A 550 mm mower blade, 4 mm thick with a 25.2 mm centre hole, is clamped under a hub with a 25 mm bore, and this part centres it there and spreads the force of the centre bolt. The bolt is 3/8 inch with a head 14.3 mm across flats and pulls with about 30 kN; taking the blade's lower face as datum, the crankshaft ends 49 mm up inside the hub, and two blade bolts with 18 mm flanges sit 29 mm from the axis. It spins at 3,000 rpm in wet grass, and 600 are needed a year.

An off-centre blade shakes the machine, so a spigot reaches through the blade into the hub. It is 24.95 mm in diameter and 9 mm long: 4 mm in the blade, 5 mm in the bore, well short of the crankshaft. The play adds up to at most 0.15 mm off centre. A 1 mm chamfer finds the bore.

The head is 35 mm across, which stays 2.5 mm clear of the blade bolts' flanges, and 3 mm high. The bolt's pull has to pass from spigot to head through a ring 24.95 mm in diameter and 3 mm high: 30,000 / 235 mm² = 128 N/mm² in shear. Mild steel would be close to yielding there, so it is C45.

The part is turned from bar with an 11 mm bolt hole, tumbled to remove burrs, and blackened so that the spigot keeps its fit.

CAD program (CadQuery, mm):

```python
"""Blade washer. z = 0 bears on the blade; the spigot passes it into the hub's bore."""

import cadquery as cq

M10_CLEAR = 11
BLADE_WASHER = (35, 3, 24.95, 9)

head, high, spigot, length = BLADE_WASHER
result = (
    cq.Workplane("XY", origin=(0, 0, -high))
    .circle(head / 2)
    .circle(M10_CLEAR / 2)
    .extrude(high)
    .union(
        cq.Workplane("XY", origin=(0, 0, -high))
        .circle(spigot / 2)
        .circle(M10_CLEAR / 2)
        .extrude(high + length)
        .faces(">Z")
        .edges(cq.selectors.RadiusNthSelector(-1))
        .chamfer(1)
    )
)
```
